At each end of a flat guide spring, 18 mm wide and 0.5 mm thick, something must press it evenly against a flat face, so that it bends from a definite line. The spring lies on that face over 10 mm of its length. From the centre of this contact, two M3 button-head screws stand 6 mm to either side across the spring; their heads are 5.7 mm wide and 1.65 mm high. Only 4.4 mm is free beyond the spring, heads included. The joint resists 31 N along the spring and must not creep under small, endless bending. Each stage has three springs, so 600 pieces are used a year, in clean-room air.

Screw heads alone would grip the spring in two spots and let it work between them. A plate 2 mm thick spreads their force, and with the heads it takes 3.65 mm of the 4.4 mm available.

The plate is 10 mm long, like the contact opposite, so the spring is held to nearly the same line above and below. At 20 mm it is 1 mm wider than the spring on each side, which keeps the spring's full width gripped even when the holes' play is used up. Those holes are 3.4 mm.

Nothing here needs a thread or a bend. It is laser-cut from 304 sheet of stock thickness, tumbled to take burrs off the gripping edge, and passivated.

CAD program (OpenSCAD, mm):

```openscad
// Leaf clamp.

$fn = 96;

CLEAR_3 = 3.4;  // clearance hole
LEAF_W = 18;
LEAF_SCREW_X = 6;
LEAF_R = 1;
CLAMP_W = 10;
CLAMP_T = 2;
CLAMP_HOLES = [[-LEAF_SCREW_X, 0], [LEAF_SCREW_X, 0]];

module rounded_rectangle(w, h, r) {
    offset(r = r)
        square([w - 2 * r, h - 2 * r], center = true);
}

module clamp() {
    linear_extrude(height = CLAMP_T)
        difference() {
            rounded_rectangle(LEAF_W + 2, CLAMP_W, LEAF_R);
            for (p = CLAMP_HOLES)
                translate(p)
                    circle(d = CLEAR_3);
        }
}

clamp();
```
